- Purpose: grip pipe that lies across a bench vise, below the flat jaw faces. Two identical pieces face each other.
- Datum: the screw's axis, and the plane where the flat faces meet.
- Each jaw has a pocket 20.4 mm wide, from 35.8 to 78.7 mm above the axis, with its floor 16 mm behind the plane.
- The pocket's floor has an M5 hole 45 mm above the axis, threaded 10.5 mm deep.
- The flat faces start 87 mm up and must still meet first.
- A 45 mm round slide runs along the axis; pipe must clear it.
- Pipe: 13.7 to 73 mm outside diameter.
- Clamping force up to 29.4 kN, with the pipe being twisted by a wrench.
- Yearly need: 40,000.

The pipe must bite on four lines in all, over a wide range of diameters, and must not turn. A shallow V does it: 23 mm high, 5.5 mm deep, centred 67 mm above the axis. A 73 mm pipe then clears the slide by 8 mm. Four steps on each flank form the teeth. The tips stay 0.5 mm behind the meeting plane, so the flat faces touch first.

All of this is one outline across a 20 mm width, so the piece is pressed in that direction and sintered, with no machining of teeth. It is then hardened to 50 HRC and blackened.

A stem below the V holds the M5 screw, clear of the pipe. The screw's head is sunk 0.5 mm, with 5.5 mm of steel under it. The piece fills the pocket with 0.2 mm of play at each end, so the pocket and not the screw takes the wrench's torque.

CAD program (FreeCAD, mm):

```python
"""Pipe jaw."""

import FreeCAD as App
import Part
from FreeCAD import Vector

PIPE_W, PIPE_Z0, PIPE_Z, PIPE_VEE_H, PIPE_STEM_X, PIPE_TIP_X, PIPE_ROOT_X, PIPE_STEPS = 20, 36, 67, 23, 5, 0.5, 6, 4
POCKET_X = 16
PIPE_SCREW_Z, PIPE_HOLE, PIPE_COUNTERBORE, PIPE_SCREW_SEAT = 45, 5.5, 10, 10.5  # for ISO 4762 M5


def pipe_jaw_blank():
    """A stem under a stepped V, in the place that it has on the body."""
    dx, dz = (PIPE_ROOT_X - PIPE_TIP_X) / PIPE_STEPS, (PIPE_VEE_H / 2 - 1) / PIPE_STEPS
    flank = [(PIPE_ROOT_X - (k + j) * dx, (k + 1) * dz - 1 + j) for k in range(PIPE_STEPS) for j in (0, 1)] + [(PIPE_TIP_X, PIPE_VEE_H / 2)]
    profile = [
        *[(x, PIPE_Z + z) for x, z in flank],
        (POCKET_X, PIPE_Z + PIPE_VEE_H / 2),
        (POCKET_X, PIPE_Z0),
        (PIPE_STEM_X, PIPE_Z0),
        (PIPE_STEM_X, PIPE_Z - PIPE_VEE_H / 2 - 4),
        *[(x, PIPE_Z - z) for x, z in flank[::-1]],
    ]
    points = [Vector(x, -PIPE_W / 2, z) for x, z in profile]
    blank = Part.Face(Part.makePolygon(points + points[:1])).extrude(Vector(0, PIPE_W, 0))
    edges = [e for e in blank.Edges if abs(e.tangentAt(e.FirstParameter).y) > 0.99]
    return blank.makeFillet(0.4, edges)


screw_axis = Vector(0, 0, PIPE_SCREW_Z), Vector(1, 0, 0)
result = (
    pipe_jaw_blank()
    .cut(Part.makeCylinder(PIPE_HOLE / 2, POCKET_X, *screw_axis))
    .cut(Part.makeCylinder(PIPE_COUNTERBORE / 2, PIPE_SCREW_SEAT, *screw_axis))
)
Part.show(result)
```
